When a technician draws off a robot's tail cover, a 12-pole plug on it must leave its socket by itself, straight along the robot. This part seats that plug on the inside of the cover, a curved ABS wall. The datum is the middle of the plug's flange, which is 62 × 24 mm with two M4 screws 50 mm apart. Along the plug's axis the wall is 21 mm behind the flange. It is turned 13.5° to the flange sideways, coming nearer to it toward the robot's left, leans about 9.5° toward the robot at the top, and curves at about R670. The plug is flat behind its flange, and its leads leave above and below, in front of the flange. The socket floats 2 mm each way. Allow a push or pull of 100 N; 300 are wanted a year.

The part is a wedge between a flat flange and a wall that curves and leans, a shape that would need several set-ups on a mill. It is printed in ABS, which bonds well to the ABS cover. At 300 a year no mould is worth its cost.

It has the flange's outline, 62 × 24 mm with 3 mm corners, and follows the wall with 0.1 mm left for the adhesive. Its thickness runs from about 10 mm at one corner to 29 mm at the opposite one. It prints standing on the flat face, so the plug's seat comes out true and the curved face needs no support.

The bond covers some 1,500 mm², so a pull of 100 N is only 0.07 MPa and no screw has to show outside. But nothing on the smooth wall places the block, so a jig pinned in the cover's two screw holes holds it by its insert holes while the adhesive sets. The jig keeps it within 0.5 mm of its place, which leaves 1.5 of the 2 mm that the socket floats for the fit of cover and socket. Two blind holes, 10 mm deep, are for brass M4 inserts, because the plug may be replaced. They are 5.6 mm across, as the usual M4 heat-set insert wants; 5 mm would be 0.6 mm too tight. That leaves 3.2 mm of ABS between each hole and the block's end.

The part in CadQuery (millimetres):

```python
"""Plug holder. Bonded to the tail panel, it holds the plug square to the way that the panel comes off.
Drawn in its place on the robot: the origin is on the floor under the robot's middle, x to its left, y to its tail, z up.
The middle of the plug's flange lies on the flat face, at (157, 448, 145), and that face looks toward -y."""

import math
import cadquery as cq

HALF_W, NOSE, ARC_CENTRE, CORNER_R = 400, 496, 184, 120
BAND_Z = 72
BELT_Z = 285
TOP_Z = 302
SIDE_LEAN, NOSE_LEAN, NOSE_CURVE = 12, 62, 2.3
FLAT_W, FLAT_NOSE, FLAT_R = 362, 385, 94  # where the shoulder runs out into the top
WALL = 3.2
BOND = 0.1
CONNECTOR_X = 157
CONNECTOR_Y = 418
CONNECTOR_Z = 145
CONNECTOR_FLANGE = (62, 24, 3)
CONNECTOR_SCREWS = 50
CONNECTOR_L = 15
SIDES = (1, -1)


def plan_corner(w, f, r):
    """Where a plan's end arc meets its corner: the angle there, and the corner's centre."""
    angle = math.asin((w - r) / (f + ARC_CENTRE - r))
    return angle, w - r, (f + ARC_CENTRE - r) * math.cos(angle) - ARC_CENTRE


def plan(z, w, f, r):
    """The body's outline at height z: half width w, half length f, corner radius r."""
    angle, x, y = plan_corner(w, f, r)
    corner = lambda s, t, a: cq.Vector(s * (x + r * math.sin(a)), t * (y + r * math.cos(a)), z)
    arc, side, middle = cq.Edge.makeThreePointArc, math.pi / 2, (angle + math.pi / 2) / 2
    return cq.Wire.assembleEdges([edge for s in SIDES for edge in (
        cq.Edge.makeLine(corner(s, -s, side), corner(s, s, side)),
        arc(corner(s, s, side), corner(s, s, middle), corner(s, s, angle)),
        arc(corner(s, s, angle), cq.Vector(0, s * f, z), corner(-s, s, angle)),
        arc(corner(-s, s, angle), corner(-s, s, middle), corner(-s, s, side)))])


def wall_row(z):
    u = max(z - BAND_Z, 0) / (BELT_Z - BAND_Z)
    return z, HALF_W - SIDE_LEAN * u**2, NOSE - NOSE_LEAN * u**NOSE_CURVE, CORNER_R


def shoulder_row(u):
    """From the belt line (0) over the shoulder to the flat top (1)."""
    start, share = wall_row(BELT_Z), (TOP_Z - BELT_Z) / (BELT_Z - BAND_Z)
    knee = (TOP_Z, start[1] - 2 * SIDE_LEAN * share, start[2] - NOSE_CURVE * NOSE_LEAN * share, CORNER_R)
    return tuple((1 - u) ** 2 * a + 2 * u * (1 - u) * b + u**2 * c for a, b, c in zip(start, knee, (TOP_Z, FLAT_W, FLAT_NOSE, FLAT_R)))


def diagonal(w, f, r):
    """How far a plan reaches through the middle of its corner."""
    _, x, y = plan_corner(w, f, r)
    return x * math.sin(math.radians(60)) + y * math.cos(math.radians(60)) + r


SKIN_ROWS = [wall_row(z) for z in range(BAND_Z - 1, BELT_Z)] + [shoulder_row(k / 60) for k in range(61)]


def inner_row(z, depth):
    """The row at height z of the surface that lies so deep under the skin."""
    def reach(of):
        lines = [(a[0], of(a), (of(b) - of(a)) / (b[0] - a[0])) for a, b in zip(SKIN_ROWS, SKIN_ROWS[1:])]
        return min(start + (z - z0) * slope - depth * math.hypot(1, slope) for z0, start, slope in lines)

    w, f, far, r = reach(lambda row: row[1]), reach(lambda row: row[2]), reach(lambda row: diagonal(*row[1:])), CORNER_R
    for _ in range(4):
        r += (far - diagonal(w, f, r)) / (diagonal(w, f, r + 1) - diagonal(w, f, r))
    return z, w, f, r


def skin(depth=0):
    """The body from the band to the belt line as one solid, so deep under its outer face."""
    band = (BAND_Z, HALF_W - depth, NOSE - depth, CORNER_R - depth)
    wall = [band] + [inner_row(BAND_Z + (BELT_Z - BAND_Z) * k / 6, depth) for k in range(1, 7)]
    return cq.Solid.makeLoft([plan(*row) for row in wall])


CONNECTOR_HOLES = [(s * CONNECTOR_SCREWS / 2, 0) for s in SIDES]
HOLDER_FACE = (CONNECTOR_X, CONNECTOR_Y + 2 * CONNECTOR_L, CONNECTOR_Z)

result = (
    cq.Workplane("XZ", origin=HOLDER_FACE)
    .rect(*CONNECTOR_FLANGE[:2])
    .extrude(-50)
    .edges("|Y")
    .fillet(3)
    .intersect(cq.Workplane(obj=skin(WALL + BOND)))
    .pushPoints(CONNECTOR_HOLES)
    .hole(5.6, 10)  # for M4 heat-set inserts
)
```
